This lever turns the push of a fine-tuning screw into a pull on one violin string. All positions are from its pivot, a 2.5 mm pin across a slot 3.2 mm wide: the screw, with a rounded 2.5 mm tip, pushes down 21 mm toward the tail; a fixed flange 6 mm across, round the screw, has its underside 0.3 mm below the pivot's height and stops the lever there. The tailpiece's upper face is 5.1 mm above the pivot and its edge 6 mm tailward, and the string's ball, 4 mm in diameter and 3 mm long, must sit above that face while the string leaves headward. The instrument's top is 7.7 mm below. A 10° swing must draw in at least 1 mm against 68 N. Yearly need: 1,200.

The lever has to reach under the tailpiece to the screw and stand up in front of it to the string, so it is an L. One thickness, 3 mm, suits the slot and lets me laser cut its outline from C45 steel. The string's slit lies within that thickness, where the laser cannot cut it, so a 1.5 mm slitting saw makes it from above. The pivot hole is then reamed and the part blackened.

The ball sits 9.2 mm above the pivot, which clears the tailpiece and gives about 1.7 mm of string for 10°. The rising string's line passes about 10 mm from the pivot and the screw is 21 mm away, so 68 N at the string needs about 33 N at the screw.

The long arm is 2.7 mm deep, its upper face level with the flange that stops it. Where it meets the upright it bends with 33 × 18 = 594 N·mm, or about 163 MPa, which C45 carries. At full swing its end still clears the instrument's top by 0.9 mm.

The ball rests in a round notch 0.7 mm deep on the tail side. A slit 1.5 mm wide and 4 mm deep lets the string drop in from above, so it is changed without tools.

The model, in CadQuery:

```python
"""Tuner lever."""

import cadquery as cq

FLANGE_T = 0.8
BASE_T = 2
LUG_R = 2.5
PIN_D = 2.5
LEVER_T, LEVER_R, LEVER_ARM, FORK_H, SLIT_W, SLIT_DEPTH = 3, 3, 22.2, 12.5, 1.5, 4
ARM_TOP = LUG_R - BASE_T - FLANGE_T
BALL_D, BALL_AT = 4, (-4.3, 9.2)


def lever_side():
    """The lever about its pivot: the long arm points to the tail, the fork stands up."""
    side = (
        cq.Workplane("YZ", origin=(-LEVER_T / 2, 0, 0))
        .polyline([
            (-LEVER_ARM, ARM_TOP), (-LEVER_ARM, -LEVER_R), (LEVER_R, -LEVER_R), (LEVER_R, 2),
            (0.5, FORK_H), (-LEVER_R, FORK_H), (-LEVER_R, ARM_TOP),
        ])
        .close()
        .extrude(LEVER_T)
    )
    side = side.edges("|X").edges(">Y").fillet(LEVER_R - 0.5)
    side = side.edges("|X").edges(">Z").edges(">Y").fillet(2)
    side = side.edges(cq.selectors.NearestToPointSelector((0, -LEVER_R, ARM_TOP))).fillet(0.5)
    ball = cq.Workplane("YZ").moveTo(*BALL_AT).circle(BALL_D / 2).extrude(LEVER_T, both=True)
    return side.cut(ball)


pin = cq.Workplane("YZ").circle((PIN_D + 0.03) / 2).extrude(LEVER_T, both=True)
slit = (
    cq.Workplane("XY", origin=(0, 0, FORK_H - SLIT_DEPTH))
    .box(SLIT_W, 4 * LEVER_R, SLIT_DEPTH, centered=(True, True, False))
)
lever = lever_side().cut(pin).cut(slit)

result = lever
```
